This lid closes the top of a robot's shoulder, above a motor and its cables. Take x from the middle and y from the turning axis.

Under it is a U-shaped cover with 2.5 mm walls, outside x = ±72, from y = -48 to 89. Its top is 2.5 mm below the top of the drive plate, which closes the open end at y = -48. The two tops should lie flush. The cover has M4 threads at x = ±66, y = -12 and 83.

Someone will lean on it: allow 100 N along the middle. The motor's body lies more than 30 mm below. It is removed from above for service, in a dry workshop. Yearly need: 100.

Flush with the drive plate means 2.5 mm thick, so the question is whether a flat sheet of that thickness is stiff enough. Across the 139 mm between the side walls, 100 N along the middle bends it by about 0.5 mm, at 24 MPa. It needs no ribs.

I mill it from 6061-T6 plate, 144 x 137 mm. Milling also gives the three outer edges a 2 mm chamfer, which takes off the sharp rim where hands rest. The front edge stays square and butts against the drive plate.

Four 4.5 mm holes match the cover's threads. The screws' button heads stand on the surface, since a countersink for M4 would go nearly through the plate.

The part in CadQuery (millimetres):

```python
"""Shoulder lid."""

import cadquery as cq

EDGE = 2
SKIN = 2.5
SH_X = 72
SH_Y = 89
SH_TOP = 206
J2_PLATE_T = 41
SH_LID_X = 66
SH_LID_Y = (-12, 83)
CLEARANCE = {3: 3.4, 4: 4.5, 5: 5.5, 6: 6.6}

J2_SEAM = J2_PLATE_T - SH_Y

plate = cq.Workplane("XY", origin=(0, J2_SEAM, SH_TOP - SKIN)).box(
    2 * SH_X, SH_Y - J2_SEAM, SKIN, centered=(True, False, False)
)

# The outside of a link: a box with all its edges chamfered
lid = (
    plate.edges("|Z and >Y").chamfer(EDGE)
    .intersect(plate.edges("|Y and >Z").chamfer(EDGE))
    .intersect(plate.edges("|X and >Y and >Z").chamfer(EDGE))
)

# The holes that a pattern of screws passes through
lid = (
    lid.copyWorkplane(cq.Workplane("XY", origin=(0, 0, SH_TOP)))
    .pushPoints([(s * SH_LID_X, y) for s in (-1, 1) for y in SH_LID_Y])
    .hole(CLEARANCE[4])
)

result = lid
```
